- Carries stray drops of solvent from a trough round a spindle to a hose outside the case. There is no pressure, only fall.
- Distances are behind the spindle's axis, heights above the bench.
- Housing: 50 mm round. Its outlet is reamed 7.5 mm, 6 mm deep, with a 5 mm hole behind, centred at distance 25, height 108.5. It falls 5° to the rear.
- Rear panel: outer face at distance 109. A rubber grommet, 8 mm bore at height 101.2, stands 2 mm out of it. The panel is fitted after the pipe, and slides over it.
- Hose: 7 mm bore, pushed on by hand.
- It may stand out up to 40 mm behind the panel.
- Resist, PGMEA, acetone, isopropanol.
- 100 a year.

I start from 304 tube, 8 × 5 mm. It fills the grommet, matches the 5 mm outlet and stands all the solvents. Only the ends are turned.

The front end is 7.54 mm, a press fit of 0.04 mm in the reamed hole. It is turned 7 mm long for a hole 6 mm deep, so the pipe stops on the hole's floor and not on the housing's round, slanting face. Pushing the hose on then only seats it harder. A 0.5 mm chamfer starts the press.

The pipe is 115 mm long. With 6 mm in the housing it ends about 25 mm behind the panel, enough for a 14 mm hose tail beyond the grommet. The tail is 7 mm with a barb of 7.8 mm, which grips the hose but still passes the 8 mm grommet when the panel slides on. Over its length the pipe falls 115 × sin 5° = 10 mm.

CAD program (CadQuery, mm):

```python
"""Weep pipe. The origin is the middle of its front end, 6 mm deep in the housing; z runs along the pipe to the hose."""

import cadquery as cq

LEAD = 0.5
BARB_L = 4
BARB_LAND = 1
HOSE_TAIL = 14
WEEP_D = 8
WEEP_BORE = 5
WEEP_L = 115
WEEP_HOSE, WEEP_BARB, WEEP_TIP = 7, 7.8, 6.2  # tail for a hose of 7 bore, which goes to a waste bottle
WEEP_SEAT, WEEP_SEAT_L, WEEP_TIGHT = 7.5, 6, 0.04

bore, seat, tube, turned = WEEP_BORE / 2, (WEEP_SEAT + WEEP_TIGHT) / 2, WEEP_D / 2, WEEP_SEAT_L + 1
tail, barb, crest = WEEP_HOSE / 2, WEEP_BARB / 2, WEEP_L - BARB_L
pipe = (
    cq.Workplane("XZ")
    .polyline([
        (bore, 0), (seat, 0), (seat, turned), (tube, turned), (tube, WEEP_L - HOSE_TAIL), (tail, WEEP_L - HOSE_TAIL),
        (tail, crest - BARB_LAND), (barb, crest - BARB_LAND), (barb, crest), (WEEP_TIP / 2, WEEP_L), (bore, WEEP_L)])
    .close()
    .revolve(360, (0, 0, 0), (0, 1, 0))
    .faces("<Z").edges(cq.selectors.RadiusNthSelector(-1)).chamfer(LEAD)
)

result = pipe
```
